This plate closes the end of a slide's body and carries the free end of its screw. Datum: base z = 0, mid-plane y = 0, depth from the face on the body.

- Body: 120 wide to z 41, 95 wide to z 62. M5 threads at (y, z) ±47.5, 6 and ±55.5, 33.5. 5 mm dowels stand out 5 at ±50, 20.
- Screw axis z 35: bearing 26 x 8, flush with the datum face, must slide axially. The shaft, with a circlip 16.2 across, reaches 11 deep.
- Two stop posts with 6 mm pins, 7 long, at ±28, 51. An overrun pushes them outwards with 2.4 kN together.
- A cover strip at z 62 is clamped by M4 screws at y ±36, 7.5 deep.
- M3 square nuts, 5.5 x 1.8, must enter the body's side slots (y ±45, z 57) with this plate fitted.

Indoors, dusty. Build 1,200 a year.

The overrun sets the strength. Tipping about the base, 2.4 kN at z = 51 loads each upper M5 with about 1.8 kN, which a tightened M5 holds.

Nearly every feature is a fit, so I mill it from 6061-T6 flat bar. It is 14 thick: the shaft and circlip need a 20 mm pocket 12 deep, and that leaves a closed 2 mm wall against dust. The bearing's seat is 26 across and 9 deep for an 8 mm bearing, so the ring has room to slide.

The bearing seat, dowel holes and post holes all open on the inner face and are cut in one set-up, which holds the screw's position to the dowels. The M5 heads sink 5.5; the upper seats run out to the side.

A blind notch, 6 x 6 and open to the side, lies at the end of each body slot, so a nut drops in there and slides along. The outer face also has two shallow 4 mm holes.

The part in FreeCAD (millimetres):

```python
"""Idle plate. x = 0 is its outer face; the face on the body, from which the brief gives depths, lies at x = 14."""

import math
import FreeCAD as App
import Part
from FreeCAD import Vector

WIDTH = 120
SHOULDER = 41
TOP = 62  # the lips that the strip lies on
TOP_W = 95
AXIS_Z = 35  # height of the screw
IDLE_T = 14
LEAD_IN, MOUTH, EDGE = 0.5, 0.3, 0.4  # chamfers on seats, on holes and on outside edges
CLEAR = {3: 3.4, 4: 4.5, 5: 5.5, 6: 6.6}  # clearance holes
PITCH = {3: 0.5, 4: 0.7, 5: 0.8, 8: 1.25}
TAP_DRILL = {3: 2.5, 4: 3.3, 5: 4.2, 8: 6.8}
REAMING = 0.2
SENSOR_Z = 57
SENSOR_Y = 45
SENSOR_T = 2.1
END_LOW, END_HIGH = (47.5, 6), (55.5, 33.5)  # M5 screws
END_SEAT = 10
END_SEAT_DEEP = 5.5
DOWEL = (50, 20)
DOWEL_L = 12
DOWEL_IN = 7
DOWEL_SLIP = 5.03
DOWEL_ROOM = DOWEL_L - DOWEL_IN + 1
CLAMP_X = 6.5
CLAMP_Y = 36
CLAMP_THREAD = 9
TOOLING_Z, TOOLING_D = 57.5, 4
TOOLING_DEEP = 3
NOTCH_L, NOTCH_W = 6, 6  # the nuts go into each T-slot through this notch
NOTCH_Y, NOTCH_R = SENSOR_Y - SENSOR_T, 1.5  # its floor and corners
POST = (28, 51)
POST_PIN = 6
POST_IN = 7
FLOAT_D = 26
FLOAT_DEEP, TAIL_ROOM_D, TAIL_ROOM_DEEP = 9, 20, 12
SIDES = (-1, 1)
PLUS_X = Vector(1, 0, 0)
MINUS_X = Vector(-1, 0, 0)


def both(*places):
    """Each (y, z) with its mirror image."""
    return [(side * y, z) for y, z in places for side in SIDES]


def mirrored(half):
    return half + [(-y, z) for y, z in reversed(half)]


def facing(point, way):
    """A place whose z points that way."""
    return App.Placement(point, App.Rotation(Vector(0, 0, 1), way))


def on_end(x, way, places):
    return [facing(Vector(x, y, z), way) for y, z in places]


def outline(corners):
    """A face through corners."""
    return Part.Face(Part.makePolygon(corners + corners[:1]))


def turned(profile):
    """The solid of revolution about z with this (radius, z) profile."""
    return outline([Vector(r, 0, z) for r, z in profile]).revolve(Vector(0, 0, 0), Vector(0, 0, 1), 360)


def drill_depth(size, thread):
    return thread + 4 * PITCH[size]


def drilled(diameter, depth):
    """A blind hole down from z = 0, with the drill's point."""
    r = diameter / 2
    return turned([(0, 0), (0, -depth - r / math.tan(math.radians(70))), (r, -depth), (r, 0)])


def tapped(size, thread):
    """A blind thread down from z = 0, with its core hole and its chamfered mouth."""
    return drilled(TAP_DRILL[size], drill_depth(size, thread)).fuse(seat(size, thread, MOUTH))


def reamed(diameter, depth):
    """A blind dowel hole down from z = 0; the drill goes deeper than the reamer."""
    return drilled(round(diameter - REAMING, 1), depth + 1).fuse(seat(diameter, depth, MOUTH))


def seat(diameter, depth, edge=LEAD_IN):
    """A flat-bottomed bore down from z = 0, with its lead-in."""
    r = diameter / 2
    return turned([(0, 0), (0, -depth), (r, -depth), (r, -edge), (r + edge, 0)])


END_SCREWS = both(END_LOW, END_HIGH)
END_OUTLINE = mirrored([(WIDTH / 2, 0), (WIDTH / 2, SHOULDER), (TOP_W / 2, SHOULDER), (TOP_W / 2, TOP)])


def end_piece(thickness, inner, outer, clamp_x, broken):
    """The plate with its screw, dowel and post holes; inner and outer are the x of the two faces, broken those with chamfered edges."""
    inward = PLUS_X if inner > outer else MINUS_X
    plate = outline([Vector(0, y, z) for y, z in END_OUTLINE]).extrude(PLUS_X * thickness)
    plate = plate.makeChamfer(EDGE, [e for x in broken for e in plate.Edges if abs(e.CenterOfMass.x - x) < EDGE])

    tools = [Part.makeCylinder(CLEAR[5] / 2, thickness, Vector(outer, y, z), inward) for y, z in END_SCREWS]
    for y, z in both(END_LOW):
        tools.append(Part.makeCylinder(END_SEAT / 2, END_SEAT_DEEP, Vector(outer, y, z), inward))
    y, z = END_HIGH
    r = END_SEAT / 2
    for side in SIDES:  # the upper screw seats open to the side
        top = Vector(outer, side * y, z + r)
        tip = Vector(outer, side * (y - r), z)
        bottom = Vector(outer, side * y, z - r)
        open_low = Vector(outer, side * (WIDTH - y), z - r)
        open_high = Vector(outer, side * (WIDTH - y), z + r)
        slot = Part.Wire([
            Part.Arc(top, tip, bottom).toShape(),
            Part.LineSegment(bottom, open_low).toShape(),
            Part.LineSegment(open_low, open_high).toShape(),
            Part.LineSegment(open_high, top).toShape(),
        ])
        tools.append(Part.Face(slot).extrude(inward * END_SEAT_DEEP))
    for place in on_end(inner, inward, both(DOWEL)):
        tools.append(reamed(DOWEL_SLIP, DOWEL_ROOM).transformed(place.toMatrix()))
    for place in on_end(inner, inward, both(POST)):
        tools.append(reamed(POST_PIN, POST_IN + 0.5).transformed(place.toMatrix()))
    for side in SIDES:
        tools.append(tapped(4, CLAMP_THREAD).translated(Vector(clamp_x, side * CLAMP_Y, TOP)))
    return plate.cut(tools)


plate = end_piece(IDLE_T, IDLE_T, 0, CLAMP_X, (0, IDLE_T))

# the 6000 bearing floats here
axis = Vector(IDLE_T, 0, AXIS_Z)
tools = [
    seat(FLOAT_D, FLOAT_DEEP).transformed(facing(axis, PLUS_X).toMatrix()),
    Part.makeCylinder(TAIL_ROOM_D / 2, TAIL_ROOM_DEEP, axis, MINUS_X),
]

notch_across = TOP_W - 2 * NOTCH_Y
for y, z in both((TOP_W / 2, SENSOR_Z)):
    corner = Vector(IDLE_T - NOTCH_L, y - notch_across / 2, z - NOTCH_W / 2)
    notch = Part.makeBox(NOTCH_L, notch_across, NOTCH_W, corner)
    tools.append(notch.makeFillet(NOTCH_R, [e for e in notch.Edges if e.BoundBox.XLength > NOTCH_L / 2]))

for y, z in both((CLAMP_Y, TOOLING_Z)):
    tools.append(Part.makeCylinder(TOOLING_D / 2, TOOLING_DEEP, Vector(0, y, z), PLUS_X))

result = plate.cut(tools).removeSplitter()
Part.show(result)
```
